- A bought swivel castor is 70 mm high, but the robot's floor plate has its top only 52 mm above the ground. This part holds the castor through an 84 mm round opening in that plate.
- Datum: swivel axis and plate top.
- Castor: top plate 60 x 60 x 2, four M6 on 48 x 48, nuts below. Its upper face must lie 18 mm above the plate.
- Floor plate: M5 bolts from below on 112 x 44, centred on the axis. A 0.5 mm levelling shim lies under the feet.
- Load: up to 300 N upwards at the wheel, 23 mm off the axis in any direction.
- A battery slides across 28 mm above the plate; stay under it, screw heads included.
- 100 a year.

The castor has to hang 18 mm above the plate, so the part is a hat: a raised top with two feet. One laser-cut blank of 3 mm 5052 with four bends does it, with no welding and no spacers to lose.

The hat is 20.5 mm high. With the 0.5 mm shim, the underside of its top lies 18 mm above the plate. M6 button heads bring it to about 24 mm, under the battery's path. The top is 84 mm wide outside and 78 mm inside, so the 60 mm castor plate keeps clear of the bends. The feet's flats begin 46 mm from the axis, beyond the edge of the opening.

At 300 N, with the wheel's offset towards one foot, that wall carries about 235 N. Across the castor holes, 235 x 16.5 / (52.8 x 1.5) gives 49 MPa. A width of 66 mm suits both bolt patterns. Foot corners are rounded 3 mm.

The model, in build123d:

```python
"""Castor bridge. The origin lies on the swivel axis at the underside of the feet, 0.5 mm above the plate top because of the shim."""

import math
from build123d import *

CLEAR = {2: 2.4, 3: 3.4, 4: 4.5, 5: 5.5, 6: 6.6}
SHEET_T, SHEET_R, CORNER_R = 2, 2, 3
PLATE_T = 4
BASE_UNDER = 48
BASE_Z = BASE_UNDER + PLATE_T
CASTOR_H = 70
CASTOR_HX = 48
CASTOR_HY = 48
SHIM_T = 0.5
BRIDGE_T = 3
BRIDGE_R = 4
BRIDGE_TOP = 84
BRIDGE_L = 130
BRIDGE_W = 66
BRIDGE_FEET = (112, 44)
BRIDGE_Z = BASE_Z + SHIM_T
BRIDGE_H = CASTOR_H + BRIDGE_T - BRIDGE_Z
SIDES = (-1, 1)


def corners(size, at=(0, 0)):
    return [(at[0] + i * size[0] / 2, at[1] + j * size[1] / 2) for j in SIDES for i in SIDES]


def bent_section(line, t=SHEET_T, r=SHEET_R):
    """Sheet of thickness t along a middle line with bends of inside radius r."""
    points = [Vector(*p) for p in line]
    ways = [(b - a).normalized() for a, b in zip(points, points[1:])]
    lefts = [Vector(-w.Y, w.X) * (t / 2) for w in ways]
    shifts = [lefts[0], *((a + b) / (1 + a.dot(b) / a.dot(a)) for a, b in zip(lefts, lefts[1:])), lefts[-1]]
    with BuildSketch() as section:
        Polygon(*[p - s for p, s in zip(points, shifts)], *[p + s for p, s in zip(points, shifts)][::-1], align=None)
        for p, s, a, b in zip(points[1:], shifts[1:], ways, ways[1:]):
            inward = s * math.copysign(1, a.cross(b).Z)
            fillet(section.vertices().sort_by_distance(p + inward)[0], r)
            fillet(section.vertices().sort_by_distance(p - inward)[0], r + t)
    return section.sketch


def hat_section(top, height, length, t=SHEET_T, r=SHEET_R):
    wall, low, high = (top - t) / 2, t / 2, height - t / 2
    return bent_section([(-length / 2, low), (-wall, low), (-wall, high), (wall, high), (wall, low), (length / 2, low)], t, r)


def tips(piece, along, across):
    """The edges along one axis that lie at the piece's two ends on another."""
    groups = piece.edges().filter_by(along).group_by(across)
    return groups[0] + groups[-1]


with BuildPart() as bridge:
    extrude(Plane.XZ * hat_section(BRIDGE_TOP, BRIDGE_H, BRIDGE_L, BRIDGE_T, BRIDGE_R), BRIDGE_W / 2, both=True)
    fillet(tips(bridge, Axis.Z, Axis.X), CORNER_R)
    with GridLocations(CASTOR_HX, CASTOR_HY, 2, 2):
        Hole(CLEAR[6] / 2)
    with Locations(*corners(BRIDGE_FEET)):
        Hole(CLEAR[5] / 2)

result = bridge.part
```
